- Couples a gearhead's shaft to the turning table of a plate handler, without play, and centres the shaft on the swivel bearing.
- Datum: upper face of the bearing's inner ring.
- Inner ring: bore 20 mm, 41.4 outside, six M3 threads on a 28 mm circle. The fixed outer ring begins at 41.6, level with the datum.
- Shaft: 8 mm, coming up through the bearing and ending 9 above the datum. Its last 15 mm have a flat, which faces midway between two of the threads.
- Table and plate guide: their underside lies 12.5 above the datum, with six 3.4 mm holes over the ring's threads.
- Torque: 2.2 N m at most, both ways. A 3.5 N plate held 163 mm out adds 0.6 N m of tipping.
- Surroundings: room air.
- Needed: 150 a year.

Two round fits on one axis make this a turned part, in 6061-T6. Spigot, shoulder and bore are cut in one chucking, so shaft and bearing stay concentric. The spigot is 19.97 mm across and 4 mm long, for the ring's 20 mm bore; the shaft's bore is 8.03 mm.

The body is 12.5 mm high and fills the space between ring and plate guide. Six 3.4 mm holes let the table's screws pass through into the ring, which clamps table, guide, hub and ring into one stack. At full torque each screw's share is only 2,200 / 14 / 6 = 26 N, which the clamped faces take by friction.

A diameter of 36 mm leaves 2.3 mm outside the screw holes and stays 2.8 mm clear of the fixed outer ring.

An M4 set screw presses on the shaft's flat. It enters midway between two holes, 4.5 mm up, which is the middle of the 9 mm of shaft above the bearing.

The model, in build123d:

```python
"""Swivel hub."""

from math import cos, radians, sin
from build123d import *

SWIVEL_BEARING = (20, 70, 12, 41.5, 6, 28, 3, 57)
SPIGOT_H = 4
SPIGOT_PLAY = 0.03
SWIVEL_HUB_D, SWIVEL_HUB_H, HUB_BORE, SET_SCREW_Z = 36, 12.5, 8.03, 4.5
CHAMFER = 0.5
CLEAR = {2: 2.4, 3: 3.4, 4: 4.5, 5: 5.5}
UP, DOWN = (Align.CENTER, Align.CENTER, Align.MIN), (Align.CENTER, Align.CENTER, Align.MAX)
X = Vector(1, 0, 0)
Z = Vector(0, 0, 1)


def facing(point, way):
    return Location(Plane(point, z_dir=way))


def polar(r, angle):
    return r * cos(radians(angle)), r * sin(radians(angle))


def circle_of(d, count, start=0):
    return [polar(d / 2, start + k * 360 / count) for k in range(count)]


def drill(points, d, depth, way=Z):
    """Holes into a face that looks toward way."""
    with Locations(*[facing(p, way) for p in points]):
        Cylinder(d / 2, depth, align=DOWN, mode=Mode.SUBTRACT)


def at_z(points, z):
    return [(x, y, z) for x, y in points]


HUB_SCREWS = circle_of(SWIVEL_BEARING[5], SWIVEL_BEARING[4], 30)

with BuildPart() as hub:
    Cylinder(SWIVEL_HUB_D / 2, SWIVEL_HUB_H, align=UP)
    Cylinder((SWIVEL_BEARING[0] - SPIGOT_PLAY) / 2, SPIGOT_H, align=DOWN)
    chamfer(hub.edges().group_by(Axis.Z)[0], CHAMFER)
    drill([(0, 0, SWIVEL_HUB_H)], HUB_BORE, SWIVEL_HUB_H + SPIGOT_H)
    drill(at_z(HUB_SCREWS, SWIVEL_HUB_H), CLEAR[3], SWIVEL_HUB_H)
    drill([(SWIVEL_HUB_D / 2, 0, SET_SCREW_Z)], 4, SWIVEL_HUB_D / 2, X)  # tapped M4

result = hub.part
```
